- Senses a hand patting a toy robot's brow, by capacitance, and carries its own signal to the main board.
- Datum: X right, Y up from the face's widest line, Z forward from the housing joint.
- Lies in a shallow recess of the plastic face. The film's front is a flat tilted back 24° at (0, 20.1, 24), about 12 mm wide there, with a wing rolled to R52 on either side. The lines where the wings start to roll lean 18° inward toward the top. The bed's floor runs 0.23 mm beneath that front, which leaves 0.03 mm for adhesive.
- Eye pockets, 32.8 mm across, at X ±19.5, Y 2 must stay clear.
- A soft lip covers the face above Y 31 at the middle.
- Passage through the face: a slot 9 x 1.8 mm at Y 19.3.
- Socket behind a board whose top edge is at Y 32: mouth at Y 29.5, Z 0.6, entered downward. It has six contacts at 0.5 mm pitch and takes a tail 3.5 mm wide and 0.3 mm thick.
- Static once fitted; indoor use; 20,000 a year.

A sheet-metal plate would need a soldered wire, so sensor and lead become one flex circuit: copper between polyester (PET) films, 0.2 mm thick. It is laser-cut flat, which also makes the two 1.2 mm slits.

A film cannot follow a dome. The shape therefore stays developable, a flat middle with two rolled wings matching the bed, and adhesive holds it down. It spreads about 54 mm wide above the eyes, and its upper edge runs on under the soft lip.

The tail is 7.5 mm wide where it folds into the slot, with relief cuts beside its root so that the fold does not pull on the wings. It then narrows to 3.5 mm for the contacts. From there it runs back, climbs to Y 35, passes over the board's edge and turns down into the socket, in bends of 2.2 mm radius. That loop gives the slack for plugging. The end is stiffened to 0.3 mm for the socket's grip.

The part in CadQuery (millimetres):

```python
"""Brow electrode."""

import math
import cadquery as cq

HOUSING = (42.5, 39, 29, 2.3, 2.5, (26, 0.15, 2.5), (38, 0.45, 2.1))
FACE_Z = HOUSING[5][0]
TOUCH_W = 3.5
FLEX_T = 0.2
STIFFENER = (3.5, 0.3)
FLEX_R = 2.2
RUN_Z = 5.3
HIGH_LOOP_Y = 35
SLOT_W = 9
SLOT_H = 1.8
TAIL_W, TAIL_R, SLIT_W = 7.5, 1.1, 1.2
NECK_Z, NECK_L = 17, 3  # where a tail narrows to its contacts
BROW = [(6.8, 19.1, 20), (21.2, 19.3, 0.6), (25.4, 24.2, 10), (27.7, 28.7, 2), (19, 33.3, 25), (9, 35.2, 25)]
BROW_SLIT, BROW_RELIEF = ((17, 25), (22.4, 18.3)), (20.2, 2, 40)
BROW_LIE = (20.1, 24, 24, 6, 18, 52)
BOARD_T = 1
MAIN_Y = 17
MAIN_Z = 2.4
FPC_MOUTH = 0.8
BROW_SOCKET_Y = 9.7
MOUTH_Z = MAIN_Z - BOARD_T - FPC_MOUTH


def tan(degrees):
    return math.tan(math.radians(degrees))


def right_half(corners):
    """The right half of a symmetric polygon, from its corners (x, y, radius)."""
    points = [cq.Vector(x, y) for x, y, _ in corners]
    points = [cq.Vector(0, points[0].y)] + points + [cq.Vector(0, points[-1].y)]
    outline = cq.Workplane().moveTo(0, points[0].y)
    for before, corner, after, (_, _, radius) in zip(points, points[1:], points[2:], corners):
        back, ahead = (before - corner).normalized(), (after - corner).normalized()
        reach = radius / math.tan(back.getAngle(ahead) / 2)
        start, end = corner + back * reach, corner + ahead * reach
        outline = outline.lineTo(start.x, start.y).tangentArcPoint((end.x, end.y), relative=False)
    return outline.lineTo(0, points[-1].y).close().extrude(FACE_Z)


def slot_between(start, end, width):
    """A round-ended slot."""
    dx, dy = end[0] - start[0], end[1] - start[1]
    return (
        cq.Workplane()
        .moveTo(start[0] + dx / 2, start[1] + dy / 2)
        .slot2D(math.hypot(dx, dy) + width, width, math.degrees(math.atan2(dy, dx)))
        .extrude(FACE_Z)
    )


def flat_place(lie):
    """The front of an electrode's flat middle, at the root of its tail."""
    y, z, tilt = lie[:3]
    return cq.Location((0, y, z), (1, 0, 0), -tilt)


def wing_place(lie):
    """Within that flat: where the right wing starts to roll, about its own Y."""
    half, slant = lie[3:5]
    return cq.Location((half, 0, 0), (0, 0, 1), slant)


def foil_form(lie, under=0):
    """All that lies behind the front of an electrode's right half, or behind the surface so far under it."""
    radius = lie[5]
    bottom = under - 2 * radius
    form = (
        cq.Workplane("XZ")
        .moveTo(0, -under)
        .threePointArc((radius - under, -radius), (0, bottom))
        .lineTo(-radius, bottom)
        .lineTo(-radius, -under)
        .close()
        .extrude(FACE_Z, both=True)
    )
    return form.val().moved(flat_place(lie) * wing_place(lie))


def film(path, width):
    """A flex strip that starts level, at the neck of the tail."""
    return cq.Workplane(origin=(0, tail_y, NECK_Z)).rect(width, FLEX_T).sweep(path.wire().val())


lie = BROW_LIE
flat = flat_place(lie)

# An electrode seen from the front, with its slits
relief_y, relief_d, relief_flare = BROW_RELIEF
relief_x = (TAIL_W + relief_d) / 2
foil = right_half(BROW).cut(slot_between(*BROW_SLIT, SLIT_W))
for flare in (0, relief_flare):
    foil = foil.cut(slot_between((relief_x, relief_y), (relief_x + 4 * tan(flare), relief_y - 4), relief_d))

foil = foil.intersect(foil_form(lie)).cut(foil_form(lie, FLEX_T)).mirror("YZ", union=True)
slot = cq.Workplane().box(SLOT_W, SLOT_W, SLOT_H).translate((0, -SLOT_W / 2, 0))
foil = foil.cut(slot.val().moved(flat))

# The middle of the tail, from its neck up and round the slot to its root
root, centre = ((flat * cq.Location((0, 0, -depth))).toTuple()[0] for depth in (FLEX_T / 2, TAIL_R))
tail_y = centre[1] - (TAIL_R - FLEX_T / 2)
tail_roll = (
    cq.Workplane("YZ")
    .moveTo(tail_y, NECK_Z)
    .lineTo(tail_y, centre[2])
    .tangentArcPoint((root[1], root[2]), relative=False)
)

neck = (
    cq.Workplane("XZ", origin=(0, tail_y, 0))
    .polyline([
        (-TAIL_W / 2, NECK_Z),
        (-TOUCH_W / 2, NECK_Z - NECK_L),
        (TOUCH_W / 2, NECK_Z - NECK_L),
        (TAIL_W / 2, NECK_Z),
    ])
    .close()
    .extrude(FLEX_T / 2, both=True)
)

# Over the main board's top edge and down into its socket
socket_y = MAIN_Y + BROW_SOCKET_Y
brow_path = (
    cq.Workplane("YZ")
    .moveTo(tail_y, NECK_Z)
    .lineTo(tail_y, RUN_Z + FLEX_R)
    .tangentArcPoint((FLEX_R, -FLEX_R))
    .lineTo(HIGH_LOOP_Y - FLEX_R, RUN_Z)
    .tangentArcPoint((FLEX_R, -FLEX_R))
    .lineTo(HIGH_LOOP_Y, MOUTH_Z + FLEX_R)
    .tangentArcPoint((-FLEX_R, -FLEX_R))
    .lineTo(socket_y, MOUTH_Z)
)

stiffener = (
    cq.Workplane()
    .box(TOUCH_W, STIFFENER[0], STIFFENER[1], centered=(True, False, True))
    .translate((0, socket_y, MOUTH_Z))
)

result = (
    foil
    .union(film(tail_roll, TAIL_W))
    .union(neck)
    .union(film(brow_path, TOUCH_W))
    .union(stiffener)
)
```
